- Cools a servo drive and carries all its parts. In side view, y runs from the drive's front and z from its bottom.
- Heat: 68 W in 40 °C air, from a power module at (60, 46.75), with two M3 screws 39 apart in z, and rectifiers at (60, 115) and (60, 148), one M3 each. Thermostat: M3 at (56, 78).
- Boards: M3 spacers at y 28 and 77, z 11 and 150, and at (131, 11) and (131, 167).
- Fan on the other side: 70 square, M3 holes 61.5 apart, centre (72.4, 50).
- Braking resistor above the fan: 13 wide, 16 high, 76 long, with two M3 screws 83 apart. Its leads pass through the base at (108, 75.5) and the fan's at (109.2, 11), each pair in a grommet for an 8 mm hole.
- Cover: its top and bottom walls, 2.5 thick and 178 over their outsides at the front, open by 0.5° each toward the rear; M3 screws at y 45 and 120. Its wall on the fan's side ends at y 24.
- Rear plate, at y 138: M3 at z 20, 89 and 158. Two M4 earth screws at the front edge.
- 10,000 a year.

Fins, base and front edge all run the full height, so one 6063 extrusion makes them, sawn to length and then drilled and tapped.

The base is 6 mm thick: it spreads the module's heat and takes M3 threads, both through its face and into its edges. The fins are 18.5 long at a pitch of 9.2, tapering from 2.4 to 1.8. The gaps of about 7 mm let the fan blow down between them and keep the extrusion die's tongues strong. Only the gap between the front edge and the first fin is narrower, 3.4 at its root and 13.5 deep: a tongue of 4 to 1, which 6063 still allows. The fan's screws pass between the fins with 0.45 mm to spare.

One fin is left out. That opens a 16 mm gap, where the 13 mm resistor lies against the base, below the fins' tips.

The front edge is thickened to 6.5 for the M4 earth threads. The ends are cut at the cover's 0.5°, so the cover's walls lie along them with 0.1 of play.

The model, in build123d:

```python
"""Heat sink."""

import math
from build123d import *

CASE_W, CASE_H, CASE_D, WALL, CASE_DRAFT = 67, 178, 138, 2.5, 0.5
CASE_SCREWS = (45, 120)
SINK_BACK, SINK_FACE, SINK_FRONT = 1.5, 7.5, 24.5  # the base's two faces in x, and its front edge
FIN_TIP, FIN_FIRST, FIN_PITCH, FINS, FIN_ROOT_T, FIN_TIP_T = -17, 35.6, 9.2, 12, 2.4, 1.8
FIN_LEFT_OUT = 8  # the braking resistor lies here
NOSE_TIP, NOSE_T, NOSE_GROOVES = -12, 6.5, (-3, -8)
SINK_PLAY = 0.1
EARTH_SCREWS, EARTH_X = (10, 22), -5.5
CASE_THREAD_L, SINK_THREAD_L = 9.5, 10
RESISTOR, RESISTOR_TOP, RESISTOR_EAR = (16, 13, 76), 166, 7  # height over the base, width, length
SINK_HOLE, RESISTOR_HOLE_AT, FAN_HOLE_AT = 8, (108, 75.5), (109.2, 11)  # for the leads of resistor and fan
FAN_PITCH = 61.5
FAN_AT = (72.4, 50)
THERMOSTAT_AT = (56, 78)
PLATE_SCREWS = (20, 89, 158)
TIE_EAR_AT = (61, 131)
STANDOFFS = ((28, 11), (77, 11), (28, 150), (77, 150))
CORNER_SCREWS = ((131, 11), (131, 167))
MODULE_AT = (60, 46.75)
MODULE_SCREWS = 39
BRIDGES_AT = ((60, 115), (60, 148))
SLOPE = math.tan(math.radians(CASE_DRAFT))
RESISTOR_Y = FIN_FIRST + FIN_LEFT_OUT * FIN_PITCH
RESISTOR_Z = RESISTOR_TOP - RESISTOR[2] / 2
RESISTOR_SCREWS = [RESISTOR_Z + side * (RESISTOR[2] + RESISTOR_EAR) / 2 for side in (-1, 1)]
POWER_PART_SCREWS = [*BRIDGES_AT, *[(MODULE_AT[0], MODULE_AT[1] + side * MODULE_SCREWS / 2) for side in (-1, 1)]]
FAN_SCREWS = [(FAN_AT[0] + i * FAN_PITCH / 2, FAN_AT[1] + j * FAN_PITCH / 2) for i in (-1, 1) for j in (-1, 1)]
SINK_THREADS = [*STANDOFFS, *CORNER_SCREWS, *POWER_PART_SCREWS, THERMOSTAT_AT, *FAN_SCREWS, *[(RESISTOR_Y, z) for z in RESISTOR_SCREWS]]
CASE_SCREW_X = (SINK_BACK + SINK_FACE) / 2
SINK_SCREWS = [(CASE_SCREW_X, y) for y in CASE_SCREWS]


def outline(points, plane=Plane.XY, radius=0):
    """A sketch of one closed polygon."""
    with BuildSketch(plane) as sketch:
        with BuildLine():
            Polyline(*points, close=True)
        make_face()
        if radius:
            fillet(sketch.vertices(), radius)
    return sketch.sketch


def front(y):
    """The plane across the drive at y; its normal points to the front."""
    return Plane.XZ.offset(-y)


def case_screw_seats(places=(*SINK_SCREWS, TIE_EAR_AT)):
    """Planes of the countersunk screws' heads, just under the cover's bottom and top."""
    return [Plane(origin=(x, y, CASE_H / 2 + side * (CASE_H / 2 + y * SLOPE - 0.1)), x_dir=(1, 0, 0), z_dir=(0, 0, side)) for side in (-1, 1) for x, y in places]


def sink_section():
    """The extrusion's outline in the drive's x and y."""
    points = [(SINK_FACE, CASE_D), (SINK_FACE, SINK_FRONT)]
    for x in NOSE_GROOVES:
        points += [(x + 0.6, SINK_FRONT), (x, SINK_FRONT + 0.6), (x - 0.6, SINK_FRONT)]
    points += [(NOSE_TIP + 1.5, SINK_FRONT), (NOSE_TIP, SINK_FRONT + 1.5), (NOSE_TIP, SINK_FRONT + NOSE_T), (SINK_BACK, SINK_FRONT + NOSE_T)]
    for y in (FIN_FIRST + k * FIN_PITCH for k in range(FINS) if k != FIN_LEFT_OUT):
        points += [(SINK_BACK, y - FIN_ROOT_T / 2), (FIN_TIP + 0.4, y - FIN_TIP_T / 2), (FIN_TIP, y - FIN_TIP_T / 2 + 0.4),
                   (FIN_TIP, y + FIN_TIP_T / 2 - 0.4), (FIN_TIP + 0.4, y + FIN_TIP_T / 2), (SINK_BACK, y + FIN_ROOT_T / 2)]
    return points


def sink_end(y, side):
    """z of the heat sink's lower (-1) or upper (1) end at y: the ends follow the cover's draft."""
    return CASE_H / 2 + side * (CASE_H / 2 - WALL - SINK_PLAY + y * SLOPE)


with BuildPart() as sink:
    extrude(outline(sink_section()), CASE_H, dir=(0, 0, 1))
    extrude(outline([(y, sink_end(y, side)) for y, side in ((0, -1), (CASE_D + 1, -1), (CASE_D + 1, 1), (0, 1))], Plane.YZ), CASE_W, both=True, mode=Mode.INTERSECT)
    with BuildSketch(Plane.YZ.offset(SINK_FACE)):
        with Locations(*SINK_THREADS):
            Circle(1.5)  # M3
        with Locations(RESISTOR_HOLE_AT, FAN_HOLE_AT):
            Circle(SINK_HOLE / 2)
    extrude(amount=-SINK_THREAD_L, mode=Mode.SUBTRACT)
    with Locations(*case_screw_seats(SINK_SCREWS)):
        Hole(1.5, WALL + CASE_THREAD_L)  # M3
    with BuildSketch(front(CASE_D)):
        with Locations(*[(CASE_SCREW_X, z) for z in PLATE_SCREWS]):
            Circle(1.5)  # M3
    extrude(amount=CASE_THREAD_L, mode=Mode.SUBTRACT)
    with BuildSketch(front(SINK_FRONT)):
        with Locations(*[(EARTH_X, z) for z in EARTH_SCREWS]):
            Circle(2)  # M4
    extrude(amount=-NOSE_T, mode=Mode.SUBTRACT)

result = sink.part
```
